Two opposed racks turn this upright shaft, which carries a rotary table. Heights are from the unit's base. The racks are module 1, 20° pressure angle, with pitch lines 10 mm either side of the axis and centres at 22 mm; each pushes 295 N over 190°, and at a stop the net sideways force is about 612 N. A bearing of 15 mm bore fills 3 to 10 mm, and one of 35 mm bore fills 42 to 52 mm; the upper one must locate the shaft both ways, and the lower sees about 693 N. The table's hub enters the upper bearing from above, down to 47.3 mm, with six M6 screws on a 23 mm circle and a 4 mm dowel at 13.5 mm radius. An 8 mm hose bundle passes through the middle. The shaft is lowered into mesh by hand. The smallest hob available is 24 mm in diameter. Output is 3,000 a year.

Pitch lines 10 mm from the axis at module 1 give 20 teeth. 42CrMo4 takes induction hardening on the teeth and leaves the M6 threads soft. The blank is turned, hobbed, hardened and ground on the journals.

The collar, 39.5 mm across, sits above the teeth, and with a short neck the hob would cut it as it runs out. A 13.5 mm neck gives a 24 mm hob its 12 mm radius plus 1.5 mm. The lower tooth ends are coned at 45° so that they slide between the racks.

The collar holds the upper bearing from below while the table clamps it from above. The head stops at 47 mm, 0.3 mm short of the hub, so the screws clamp the bearing ring and not the hub. The lower journal is 14.99 mm and slides in its bearing, with 0.3 mm above it.

A 10 mm bore clears the hoses. In the 16 mm neck, bending is (693 x 34 - 612 x 18.5) / 341 = 36 MPa.

CAD program (FreeCAD, mm):

```python
"""Pinion. It stands at its height above the unit's base, which is z = 0. The dowel lies over a tooth, and at mid-stroke points along the racks, toward +x."""

from math import acos, cos, pi, radians, sin, tan

import FreeCAD as App
import Part
from FreeCAD import Vector

BORE_Z = 22
REGISTER_DEPTH = 3
UPPER_ID = 35
UPPER_Z = 42
LOWER_ID = 15
LOWER_W = 7
LOWER_Z = REGISTER_DEPTH
BREAK = 0.5
THROUGH_D = 10
TABLE_M = 6
TABLE_SCREWS = 6
TABLE_PCD = 23
TABLE_START = 30
SHOULDER_D = 39.5
JOINT_Z = 47
DOWEL_D = 4
DOWEL_L = 8
DOWEL_R = 13.5
DOWEL_OUT = 3.5
DOWEL_PRESS = DOWEL_D - 0.02
MODULE, TEETH, PRESSURE_ANGLE, BACKLASH = 1, 20, 20, 0.05
PITCH_R = MODULE * TEETH / 2
TIP_R, ROOT_R = PITCH_R + MODULE, PITCH_R - 1.25 * MODULE
NECK_D, STEP_D, COLLAR_T, COLLAR_FILLET, FLOAT = 16, 17, 1.5, 0.5, 0.3
HOB_D, HOB_CLEAR = 24, 1.5  # a fine-pitch hob, or a shaper cutter, runs out in the neck, wholly under the collar
GEAR_Z, GEAR_TOP = 14.5, UPPER_Z - COLLAR_T - HOB_CLEAR - HOB_D / 2
GEAR_LEAD = TIP_R - STEP_D / 2  # the teeth's lower ends are coned at 45 degrees, to slide into mesh
JOURNAL_D, HEAD_D = LOWER_ID - 0.01, UPPER_ID + 0.01  # g6, sliding in the floating bearing; k5 in the locating one
AXIS = Vector(0, 0, 1)


def polar(r, angle, z=0):
    """The point at a radius and an angle in radians."""
    return Vector(r * cos(angle), r * sin(angle), z)


def pinion_tooth():
    """The outline of one involute tooth, pointing along x, and of the root up to the next tooth."""
    base = PITCH_R * cos(radians(PRESSURE_ANGLE))
    involute = lambda r: tan(acos(base / r)) - acos(base / r)
    half = (pi * MODULE / 2 - BACKLASH) / (2 * PITCH_R) + involute(PITCH_R)
    radii = [base + (TIP_R - base) * (step / 5) ** 1.5 for step in range(6)]
    flank = [polar(r, half - involute(r), GEAR_Z) for r in radii]
    mirrored = [Vector(p.x, -p.y, p.z) for p in flank]
    rising, falling = Part.BSplineCurve(), Part.BSplineCurve()
    rising.interpolate(mirrored)
    falling.interpolate(flank[::-1])
    root = polar(ROOT_R, half, GEAR_Z)
    pitch = 2 * pi / TEETH
    return [
        Part.LineSegment(polar(ROOT_R, -half, GEAR_Z), mirrored[0]).toShape(),
        rising.toShape(),
        Part.Arc(mirrored[-1], Vector(TIP_R, 0, GEAR_Z), flank[-1]).toShape(),
        falling.toShape(),
        Part.LineSegment(flank[0], root).toShape(),
        Part.Arc(root, polar(ROOT_R, pitch / 2, GEAR_Z), polar(ROOT_R, pitch - half, GEAR_Z)).toShape(),
    ]


# Shaft, collar and head
steps = [
    Part.makeCylinder(d / 2, high - low, Vector(0, 0, low))
    for d, low, high in ((JOURNAL_D, LOWER_Z, LOWER_Z + LOWER_W + FLOAT), (STEP_D, LOWER_Z + LOWER_W + FLOAT, BORE_Z), (NECK_D, BORE_Z, UPPER_Z),
                         (SHOULDER_D, UPPER_Z - COLLAR_T, UPPER_Z), (HEAD_D, UPPER_Z, JOINT_Z))
]
pinion = steps[0].multiFuse(steps[1:]).removeSplitter()
ends = [e for e in pinion.Edges if min(abs(e.CenterOfMass.z - z) for z in (LOWER_Z, JOINT_Z)) < 1e-4]
pinion = pinion.makeChamfer(BREAK, ends)
collar_edges = [e for e in pinion.Edges if abs(e.CenterOfMass.z - UPPER_Z) < 1e-4]
pinion = pinion.makeFillet(COLLAR_FILLET, [min(collar_edges, key=lambda e: e.Length)])

# Teeth
tooth = pinion_tooth()
outline = [e.rotated(Vector(), AXIS, i * 360 / TEETH) for i in range(TEETH) for e in tooth]
gear = Part.Face(Part.Wire(outline)).extrude(Vector(0, 0, GEAR_TOP - GEAR_Z))
pinion = pinion.fuse(gear).removeSplitter()
corner = Vector(STEP_D / 2, 0, GEAR_Z)
lead = Part.makePolygon([corner, corner + Vector(2 * GEAR_LEAD, 0, 0), corner + Vector(2 * GEAR_LEAD, 0, 2 * GEAR_LEAD), corner])
pinion = pinion.cut(Part.Face(lead).revolve(Vector(), AXIS, 360))

# Holes
holes = [Part.makeCylinder(THROUGH_D / 2, JOINT_Z - LOWER_Z, Vector(0, 0, LOWER_Z))]
for i in range(TABLE_SCREWS):
    angle = radians(TABLE_START + i * 360 / TABLE_SCREWS)
    holes.append(Part.makeCylinder(TABLE_M / 2, JOINT_Z - UPPER_Z + COLLAR_T, polar(TABLE_PCD / 2, angle, UPPER_Z - COLLAR_T)))
dowel_depth = DOWEL_L - DOWEL_OUT
holes.append(Part.makeCylinder(DOWEL_PRESS / 2, dowel_depth, Vector(DOWEL_R, 0, JOINT_Z - dowel_depth)))
pinion = pinion.cut(holes).removeSplitter()

result = pinion
Part.show(result)
```
